Face of a toy's radio controller, 110 x 87 mm in plan. Datum: the centre of the back face; y towards the top edge, z to the front. It meets the back half at z = 15, where a lip 1.5 mm high stands 1 mm inside the outline. The back has 2.5 mm screw holes at (±44, 30) and (±43, −18).

Two sticks pivot at (±32, 15.5, 18.5) and lean 25 degrees on both axes. Each has a dome of 11.5 mm radius, 22.5 mm across its rim, which must stay captive. Its knob sweeps down to 10.4 mm above the pivot, up to 15 mm from the stick's axis.

Round keys with wider flanges at z = 25 press on switches: 5.2 mm ones at (±22.3, 33.3), (±15.2, 27.5), (±11.3, 19.3) and (±11.3, 10.3), and a 9 mm one at (0, 22). A 3 mm lamp is at (0, 12.3). Keys of 13 x 6.5 mm sit in the top edge at x = ±36, z = 16, and face 11 degrees outwards. 100,000 a year; thumbs and drops.

Nine face keys and two sticks must work freely without fitting by hand, so one ABS moulding has all their guides and openings. The wall is 2 mm, and the front edge is rounded by 11 mm for the palms.

The face is at z = 29. Round each stick a dish 33 mm across drops it to 28.6, so that a knob leaning into a corner clears by about 0.3 mm. The opening below is 19.4 mm square with rounded corners. It lets the stem lean but is smaller than the dome's rim, so the dome cannot come out.

Each face key runs in a bore 0.3 mm wider than itself, lengthened behind the wall to z = 25.4. That guides the key squarely and stops its flange 0.4 mm above its resting place. Sideways, the keys therefore don't depend on the board's position; their height comes from its switches.

Four posts take tapping screws from the back. A step inside the seam receives the lip, and the top edge has its part of each shoulder key's window, open to the seam.

The model, in build123d:

```python
"""Transmitter front."""

import math
from functools import cache
from build123d import *

DRAFT, SHUT_OFF = math.tan(math.radians(1)), math.tan(math.radians(3.2))  # the lean of walls, and of faces where steel meets steel
TX_PLAN = [(44, 0, 300), (41, 52, 19), (-4, 55.6, 140), (-42.6, 52.5, 27), (-43.8, 0, 500)]
TX_SEAM, TX_HIGH, TX_WALL, TX_FRONT_R, TX_BACK_R, TX_LIP = 15, 29, 2, 11, 6, 1.5
STICKS = [(-32, 15.5), (32, 15.5)]
DISH_D, WELL_D, WELL_FLOOR, GATE_W, GATE_R = 33, 26.4, 27.2, 19.4, 6.5
KEYS = [(side * x, y) for side in (-1, 1) for x, y in ((22.3, 33.3), (15.2, 27.5), (11.3, 19.3), (11.3, 10.3))]
POWER_AT = (0, 22)
LAMP_AT = (0, 12.3)
KEY_D = 5.2
POWER_D = 9
KEY_SEAT = 25.4
SHOULDER_AT = (36, 41, 16)
SHOULDER_TURN = 11
SHOULDER_KEY = (13, 6.5, 2.2)
STRIP_W, STRIP_RIM, STRIP_YS, DASH_PITCH = 13.6, 1.3, (-22, 28.5), 8.4
TX_SCREW_D = 2.2
CASE_POSTS = [(-44, 30), (44, 30), (-43, -18), (43, -18)]


def corners_of(half):
    """The whole plan from one half, mirrored in its second coordinate."""
    return [(x, -y, *rest) for x, y, *rest in half] + [c for c in half[::-1] if c[1]]


def outline(corners, inset=0.0, z=0.0):
    """A closed wire of lines and arcs through corners (x, y, radius), drawn in by inset."""
    spots = [Vector(c[0], c[1], z) for c in corners]
    hand = math.copysign(1, sum(a.cross(b).Z for a, b in zip(spots, spots[1:] + spots[:1])))
    turns = []
    for k, (spot, (_, _, r)) in enumerate(zip(spots, corners)):
        u, v = (spot - spots[k - 1]).normalized(), (spots[(k + 1) % len(spots)] - spot).normalized()
        bend = u.cross(v).Z * hand
        if abs(bend) < 1e-6:
            continue
        spot += Vector(-u.Y - v.Y, u.X + v.X) * (hand * inset / (1 + u.dot(v)))
        r = max(r - math.copysign(1, bend) * inset, 0.1) if r else 0
        half = math.acos(u.dot(v)) / 2
        turns.append((spot - u * r * math.tan(half), spot + (v - u).normalized() * r * (1 / math.cos(half) - 1), spot + v * r * math.tan(half), r))
    edges = []
    for (a, mid, b, r), after in zip(turns, turns[1:] + turns[:1]):
        edges += ([Edge.make_three_point_arc(a, mid, b)] if r else []) + [Edge.make_line(b, after[0])]
    return Wire(edges)


def stack(corners, *levels):
    """A drafted body on that outline, through levels (z, inset)."""
    return Solid.make_loft([outline(corners, inset, z) for z, inset in levels], ruled=True)


def oblong(w, h, r, x=0, y=0):
    return [(x + i * w / 2, y + j * h / 2, r) for i, j in ((-1, -1), (1, -1), (1, 1), (-1, 1))]


def turned(profile):
    """A body of revolution about z from (radius, z) points."""
    return Solid.revolve(Face(Wire.make_polygon([(r, 0, z) for r, z in profile])), 360, Axis.Z)


def peg(d, z0, z1, x=0, y=0):
    """A round boss or core pin, d across at z0 and drafted towards z1."""
    return Pos(x, y) * turned([(0, z0), (d / 2, z0), (d / 2 - abs(z1 - z0) * DRAFT * 0.6, z1), (0, z1)])


def across(half):
    """The transmitter's whole plan from its right half."""
    return [(x, y, r) for y, x, r in corners_of(half)]


@cache
def pillow(front, sink):
    """One half of the transmitter as a solid, sink under its skin."""
    face, r = (TX_HIGH - sink, TX_FRONT_R) if front else (sink, TX_BACK_R)
    with BuildPart() as half:
        add(stack(across(TX_PLAN), (TX_SEAM, sink), (face, sink + abs(face - TX_SEAM) * DRAFT * 1.5)))
        fillet(half.faces().sort_by(Axis.Z)[-front].edges(), r - sink)
    return half.part


def shoulder_place(side):
    """A shoulder key's frame, 0.9 mm under the skin: z outward, y up."""
    (x, y, z), a = SHOULDER_AT, side * math.radians(SHOULDER_TURN)
    return Plane((side * x, y, z), x_dir=(-math.cos(a), math.sin(a), 0), z_dir=(math.sin(a), math.cos(a), 0)).location


def shoulder_windows():
    """Each half has its part of them, open to the seam and drafted from it."""
    (w, h, r), seam = SHOULDER_KEY, TX_SEAM - SHOULDER_AT[2]
    w, h = w / 2 + 0.2, h / 2 + 0.2
    plan = [(w, -h, r - 0.2), (w + (h - seam) * SHUT_OFF * 0.8, seam, 0), (w, h, r + 0.2)]
    return [shoulder_place(side) * stack(plan + [(-x, y, r) for x, y, r in plan[::-1]], (-2.9, 0), (1.4, 0)) for side in (-1, 1)]


keys = [(x, y, KEY_D) for x, y in KEYS] + [(*POWER_AT, POWER_D)]
y0, y1 = STRIP_YS
with BuildPart() as front:
    add(pillow(True, 0))
    add([pillow(True, TX_WALL), stack(across(TX_PLAN), (TX_SEAM, TX_WALL / 2 - 0.04), (TX_SEAM + TX_LIP + 0.1, TX_WALL / 2))], mode=Mode.SUBTRACT)
    inside = [peg(WELL_D + 3, TX_HIGH, KEY_SEAT, x, y) for x, y in STICKS] + [peg(d + 2.7, TX_HIGH, KEY_SEAT, x, y) for x, y, d in keys]
    inside += [peg(4.8, TX_HIGH, TX_SEAM, x, y) for x, y in CASE_POSTS] + [peg(5.9, TX_HIGH, KEY_SEAT, *LAMP_AT)]
    add([boss & pillow(True, TX_WALL / 2) for boss in inside])
    add([peg(0.8 * TX_SCREW_D, TX_SEAM, TX_SEAM + 11, x, y) for x, y in CASE_POSTS], mode=Mode.SUBTRACT)
    for x, y in STICKS:
        add(Pos(x, y) * turned([(0, WELL_FLOOR), (WELL_D / 2 - 1.2, WELL_FLOOR), (WELL_D / 2, TX_HIGH - 0.5), (DISH_D / 2, TX_HIGH - 0.4), (DISH_D / 2 + 0.1, TX_HIGH + 1), (0, TX_HIGH + 1)]), mode=Mode.SUBTRACT)
        add(stack(oblong(GATE_W, GATE_W, GATE_R, x, y), (KEY_SEAT, 0), (TX_HIGH, -0.1)), mode=Mode.SUBTRACT)
    hole = lambda r: turned([(0, KEY_SEAT), (r + 0.25, KEY_SEAT), (r, KEY_SEAT + 0.5), (r + 0.035, TX_HIGH), (0, TX_HIGH)])
    add([Pos(x, y) * hole(d / 2 + 0.15) for x, y, d in keys] + [Pos(LAMP_AT) * hole(1.75)] + shoulder_windows(), mode=Mode.SUBTRACT)
    with BuildSketch(Plane.XY.offset(TX_HIGH)):
        with Locations((0, (y0 + y1) / 2)):
            SlotOverall(y1 - y0, STRIP_W, rotation=90)
    extrude(amount=-0.3, mode=Mode.SUBTRACT)
    with BuildSketch(Plane.XY.offset(TX_HIGH)):
        with Locations((0, (y0 + y1) / 2)):
            SlotOverall(y1 - y0 - 2 * STRIP_RIM, STRIP_W - 2 * STRIP_RIM, rotation=90)
        with Locations((0, POWER_AT[1] - POWER_D / 2 - 0.6)):
            Rectangle(STRIP_W, y1, align=(Align.CENTER, Align.MIN), mode=Mode.SUBTRACT)
    extrude(amount=-0.5, mode=Mode.SUBTRACT)
    with BuildSketch(Plane.XY.offset(TX_HIGH)):
        for x, first in ((-4, -14.4), (0, -10.2), (4, -14.4)):
            with Locations(*[(x, first + k * DASH_PITCH) for k in range(3)]):
                SlotOverall(3.8, 1.2, rotation=90)
    extrude(amount=-0.75, mode=Mode.SUBTRACT)

result = front.part
```
